For the handle of a hand mill, design the piece that the palm closes on.

It turns freely on a steel pin 11 mm across. Measured from the crank's face, the pin is 90 mm long and ends in a round head 14.5 mm across, which keeps the grip on. The crank's eye behind it is 22 mm across. The pin is riveted to the crank afterwards, so the grip can be slipped on from the open end first.

Users turn at about 50 turns a minute for several minutes, with up to 60 N, and push with 150 N if the mill jams. Hands may be damp or floury, and the piece gets wiped, not soaked. We need 50,000 a year, and it should feel warm and smooth.

Beech is warm to the hand, hard enough to run on a steel pin and cheap to turn from dowel. Varnish keeps damp and flour out.

The bore is 11.5 mm, so 0.5 mm of play lets the wood swell without binding. At 150 N the pressure on the pin is only 150 / (11 × 89) = 0.15 MPa, so no bush is needed. The length is 89 mm, a palm's width, which leaves 1 mm end play between crank and head.

The outline follows the closed hand. It starts 21 mm across at the crank, just inside the eye, narrows to about 19 mm for finger and thumb, then swells to about 27 mm in the palm. The far end rounds down to 15 mm, close to the pin's 14.5 mm head, so hardly a step is left between them. All of it is tangent arcs, with no step to rub.

CAD program (CadQuery, mm):

```python
"""Grip."""

import cadquery as cq

GRIP = [(10.5, 0), (9.9, 11), (11.2, 36), (12.5, 73), (7.5, 89)]  # radius, length
GRIP_L = GRIP[-1][1]
GRIP_BORE = 11.5


def grip_outline():
    """Tangent arcs from the crank outward."""
    # the construction line sets the first arc off along the axis
    outline = (
        cq.Workplane("XZ")
        .moveTo(GRIP[0][0], GRIP[0][1] - 1)
        .lineTo(*GRIP[0], forConstruction=True)
    )
    for end in GRIP[1:]:
        outline = outline.tangentArcPoint(end, relative=False)
    return outline


grip = (
    grip_outline()
    .lineTo(GRIP_BORE / 2, GRIP_L)
    .lineTo(GRIP_BORE / 2, 0)
    .close()
    .revolve(360, (0, 0, 0), (0, 1, 0))
)

result = grip
```
